Two stands carry a roller conveyor outside a robot cell. Each has two of these uprights. One stand is also tied to the cell's frame; the other is free, but both use the same part.

Heights are from the floor:

- The upright stands on a foot plate whose top is at 60.
- A head plate, 130 wide, is welded to its conveyor side from 360 to 470. A 4 mm cap must fit on the upright below the plate's top edge.
- Crossbars, 50.8 square, meet it at 125 and 325.
- The frame's vertical face touches it at 185 and has an M8 thread there. The screw comes from the far side with a 24 mm washer, and needs 3 mm of float.
- Load: 650 N down, and a 200 N shove at 450.
- Regular wiping; a scratched coating would be a nuisance.
- 160 a year.

A closed tube wipes clean and gives flat faces for the crossbars and the head plate. I take 50.8 square in stainless 304, wall 3, the same size as the crossbars, and leave it uncoated. It runs from 60 to 462. The cap then ends at 466, below the head plate's edge.

The tie screw should clamp only the wall that touches the frame, since pulling on both walls would squeeze the tube. That wall has a 15 mm hole, which gives an M8 screw 3.5 of float. The opposite wall has a 25 mm hole, through which head and washer pass.

Those holes make the weakest section. The shove there gives 200 x 265 = 53 N m on about 5,200 mm³, or 10 MPa. The free stand doesn't need the holes, but one part and one drilling jig are simpler than two. Left open, though, they would let in water and dirt at each wiping: the 25 mm hole on all four uprights, and the 15 mm hole on the free stand's two. So I close each of these with a push-in plastic plug of its size for a 3 mm wall, which makes four of 25 and two of 15 for each conveyor. On the tied stand the plugs go in once the tie screws are tight; the frame's face covers the 15 mm holes there.

The part in CadQuery (millimetres):

```python
"""Stand leg."""

import cadquery as cq

FLOAT_D, WIDE_WASHER = 15, (24, 8.4, 2)  # where a weldment is bolted on, its M8 screws have 3.5 of float each way, under washers ISO 7093
LEG = 50.8
LEG_TUBE = dict(w=LEG, h=LEG, wall=3, r=4)
TIE_Z = 185
HEAD_RISE = 20
STAND_FOOT = 60
STAND_SCREW_Z = 450


def rounded_bar(w, h, r, start, end):
    return cq.Workplane("XY", origin=(0, 0, start)).rect(w, h).extrude(end - start).edges("|Z").fillet(r)


def box_tube(section, start, end):
    w, h, wall, r = section["w"], section["h"], section["wall"], section["r"]
    bore = rounded_bar(w - 2 * wall, h - 2 * wall, r - wall, start, end)
    return rounded_bar(w, h, r, start, end).cut(bore)


def tie_holes(section, side):
    """The screw clamps the wall on that side to the cell's frame; its head and washer pass through the other."""
    return [
        cq.Workplane("XZ", origin=(0, s * section["h"] / 2, TIE_Z)).circle(d / 2).extrude(s * section["wall"])
        for s, d in ((side, FLOAT_D), (-side, WIDE_WASHER[0] + 1))
    ]


# Push-in plugs close the 25 mm hole on every leg, and the 15 mm hole on the free stand's
result = box_tube(LEG_TUBE, STAND_FOOT, STAND_SCREW_Z + HEAD_RISE - 8)
for hole in tie_holes(LEG_TUBE, 1):
    result = result.cut(hole)
```
